An underwater vehicle needs its antenna, compass and strobe held above the water when it surfaces. Heights are from the hull's axis, stations aft of the tail seam. The mast stands on a flat at 66 mm, which runs from station 4.5 to 58, and passes a slot in the fairing, 29 mm wide and ending at station 74.5. A hollow metal stem rises from the flat at station 34, with a head 18 mm across and 3 mm high, then a 10 mm spigot up to 81 mm; a 4 mm cable comes out of it. An M3 thread in the flat at station 10.5 is there to stop the mast turning. On top, at 165 mm, sits a cover 35 mm wide, narrowing aft to 25, from station 35 to 130, with the antenna centred at station 66. It moves through sea water at 5 m/s, down to 300 m. Yearly need: 100.

A solid print has nothing for 3 MPa to crush, so I make the mast in tough resin with only a cable bore in it, which is potted full of epoxy once the cable is in. It stands on its foot in the printer. Above the foot it is a symmetrical foil about 50 mm long and 14 mm thick, which keeps drag low at 5 m/s. That thickness leaves about 3.5 mm of wall beside the 6.5 mm bore. The foil leans aft, so the bore runs straight from the stem to the middle of the antenna.

The foot is 26 mm wide and 68 mm long, a broad base against side loads that still clears the fairing's slot. It bears on the flat over its front 53 mm; the last 15 mm overhang. It is recessed for the stem's head and bored 10.2 mm for the spigot, which is bonded in. The M3 screw sits in a counterbore at the front. At the top the foil thickens into a 2 mm plate for the cover. Small lugs and recesses mark the flanks at the root.

CAD program (FreeCAD, mm):

```python
"""Tail mast. Z is the height over the hull's axis; Y runs ahead from the tail seam, so stations aft of it are negative Y."""

import math
import FreeCAD as App
import Part
from FreeCAD import Vector

CLEARANCE = {2.5: 2.9, 3: 3.4, 4: 4.5, 5: 5.5, 6: 6.6}
FOIL_EDGE = 0.9  # trailing edges
MAST_SEAT = 66
MAST_TOP = 165
MAST_PLATE = 2
MAST_FOOT, MAST_FOOT_ROUND = (26, -5, -73, 76), 6  # width, front, back, top
MAST_LUG, MAST_LUG_AT = (27, 12, 4), (-22, 75.5)  # a lug on each flank of the foot: over both, length, height; station and height
MAST_RECESS, MAST_RECESS_AT = (16, 4, 1.5), (-59, 81.5)  # in each flank of the root: length, height, floor from the middle; station and height
MAST_ROWS = [(70, -15, -68, 23), (79, -17, -72, 18.5), (90, -22, -77, 14.5), (104, -29, -83, 14), (126, -39, -90, 14), (147, -49, -96, 14), (157, -52, -102, 16), (164, -45, -120, 27)]
MAST_HEAD, MAST_HEAD_TAIL = (35, -35, -130, 192), (-85, 25)  # width, front, back, top; it narrows in arcs from this station to this width
MAST_SCREW_Z = 10.5
MAST_SCREW_SEAT = 71
ANTENNA_Y = -66
PORT_THREAD = 10
STEM_Z = 34
STEM_HEAD = (18, 3)
STEM_ENDS = (44, 81)
UP = Vector(0, 0, 1)
DOWN = Vector(0, 0, -1)


def spline(points, start, end):
    """A cubic spline that passes the points at parameters 0, 1, 2..., with these derivatives at its ends."""
    last = len(points) - 1
    slopes = [start] + [Vector()] * (last - 1) + [end]
    for _ in range(60):
        for i in range(1, last):
            slopes[i] = ((points[i + 1] - points[i - 1]) * 3 - slopes[i - 1] - slopes[i + 1]) * 0.25
    poles = [points[0], points[0] + start * (1 / 3)]
    for i in range(1, last):
        poles.append((points[i] + slopes[i] * (1 / 3)) * 2 - (points[i + 1] - slopes[i + 1] * (1 / 3)))
    poles += [points[-1] - end * (1 / 3), points[-1]]
    curve = Part.BSplineCurve()
    curve.buildFromPolesMultsKnots(poles, [4] + [1] * (last - 1) + [4], [float(k) for k in range(last + 1)], False, 3)
    return curve.toShape()


def foil(height, lead, trail, thick):
    """A symmetrical four-digit foil across Z, with its nose toward +Y."""
    shares, sides, tails = [(k / 6) ** 2 for k in range(7)], [], []
    half = lambda s: 5 * (thick - 0.3 * FOIL_EDGE) * (0.2969 * math.sqrt(s) - 0.126 * s - 0.3516 * s**2 + 0.2843 * s**3 - 0.1036 * s**4) + s * FOIL_EDGE / 2
    for way in (1, -1):
        points = [Vector(way * half(s), lead + (trail - lead) * s, height) for s in shares]
        sides.append(spline(points, Vector(points[1].x, 0, 0), points[-1] - points[-2]))
        tails.append(points[-1])
    return Part.Wire([sides[0], Part.LineSegment(*tails).toShape(), sides[1]])


def slot(length, width, height):
    """A round-ended block along X, centred on the origin, from z = 0 up."""
    r = width / 2
    c = length / 2 - r
    outline = [
        Part.LineSegment(Vector(-c, -r, 0), Vector(c, -r, 0)),
        Part.Arc(Vector(c, -r, 0), Vector(c + r, 0, 0), Vector(c, r, 0)),
        Part.LineSegment(Vector(c, r, 0), Vector(-c, r, 0)),
        Part.Arc(Vector(-c, r, 0), Vector(-c - r, 0, 0), Vector(-c, -r, 0)),
    ]
    return Part.Face(Part.Wire([g.toShape() for g in outline])).extrude(Vector(0, 0, height))


MAST_WAY = (Vector(0, -STEM_Z, STEM_ENDS[1] - 2), Vector(0, ANTENNA_Y, MAST_TOP + 2))  # the cable's bore


def mast_head_outline(z, less=0.0):
    (width, front, back, _), (station, tail) = MAST_HEAD, MAST_HEAD_TAIL
    x, x_tail = width / 2 - less, tail / 2 - less
    y_front, y_back = front - less, back + less
    # the arcs leave the straight flanks at a tangent
    dx, dy = x - x_tail, station - y_back
    radius = (dx**2 + dy**2) / (2 * dx)
    turn = math.atan2(dx, dy)
    x_mid, y_mid = x - radius * (1 - math.cos(turn)), station - radius * math.sin(turn)
    outline = [
        Part.LineSegment(Vector(-x, y_front, z), Vector(x, y_front, z)),
        Part.LineSegment(Vector(x, y_front, z), Vector(x, station, z)),
        Part.Arc(Vector(x, station, z), Vector(x_mid, y_mid, z), Vector(x_tail, y_back, z)),
        Part.LineSegment(Vector(x_tail, y_back, z), Vector(-x_tail, y_back, z)),
        Part.Arc(Vector(-x_tail, y_back, z), Vector(-x_mid, y_mid, z), Vector(-x, station, z)),
        Part.LineSegment(Vector(-x, station, z), Vector(-x, y_front, z)),
    ]
    return Part.Face(Part.Wire([g.toShape() for g in outline]))


def cable_bore(start, end, d):
    way = end - start
    return Part.makeCylinder(d / 2, way.Length, start, way)


width, front, back, top = MAST_FOOT
length, across, height = MAST_LUG[1], MAST_LUG[0], MAST_LUG[2]
lugs = Part.makeBox(across, length, height, Vector(-across / 2, MAST_LUG_AT[0] - length / 2, MAST_LUG_AT[1] - height / 2))
lugs = lugs.makeFillet(1.5, lugs.Edges)

foot = slot(front - back, width, top - MAST_SEAT)
foot.Placement = App.Placement(Vector(0, (front + back) / 2, MAST_SEAT), App.Rotation(UP, 90))
foot = foot.makeFillet(MAST_FOOT_ROUND, [e for e in foot.Edges if e.CenterOfMass.z > top - 0.01])
blade = Part.makeLoft([foil(*row) for row in MAST_ROWS], True, False, False, 8)
head = mast_head_outline(MAST_TOP - MAST_PLATE, 1).extrude(Vector(0, 0, MAST_PLATE))
mast = foot.fuse(blade).removeSplitter()
mast = mast.fuse(head).removeSplitter()
mast = mast.fuse(lugs).removeSplitter()

cuts = []
for x in (MAST_RECESS[2], -MAST_RECESS[2] - width):
    recess = slot(MAST_RECESS[0], MAST_RECESS[1], width)
    # length along Y, height along Z, depth along X
    recess.Placement = App.Placement(Vector(x, *MAST_RECESS_AT), App.Rotation(Vector(1, 1, 1), 120))
    cuts.append(recess)

# seat for the stem, cable bore and the screw that clocks the mast
stem = Vector(0, -STEM_Z, MAST_SEAT)
screw = Vector(0, -MAST_SCREW_Z, top)
cuts += [
    Part.makeCylinder((STEM_HEAD[0] + 0.4) / 2, STEM_HEAD[1] + 0.1, stem, UP),
    Part.makeCylinder((PORT_THREAD + 0.2) / 2, STEM_ENDS[1] - MAST_SEAT + 0.2, stem, UP),
    cable_bore(*MAST_WAY, 6.5),
    Part.makeCylinder(CLEARANCE[3] / 2, top - MAST_SEAT, screw, DOWN),
    Part.makeCylinder(6.2 / 2, top - MAST_SCREW_SEAT, screw, DOWN),
]
for tool in cuts:
    mast = mast.cut(tool)

result = mast.removeSplitter()
Part.show(result)
```
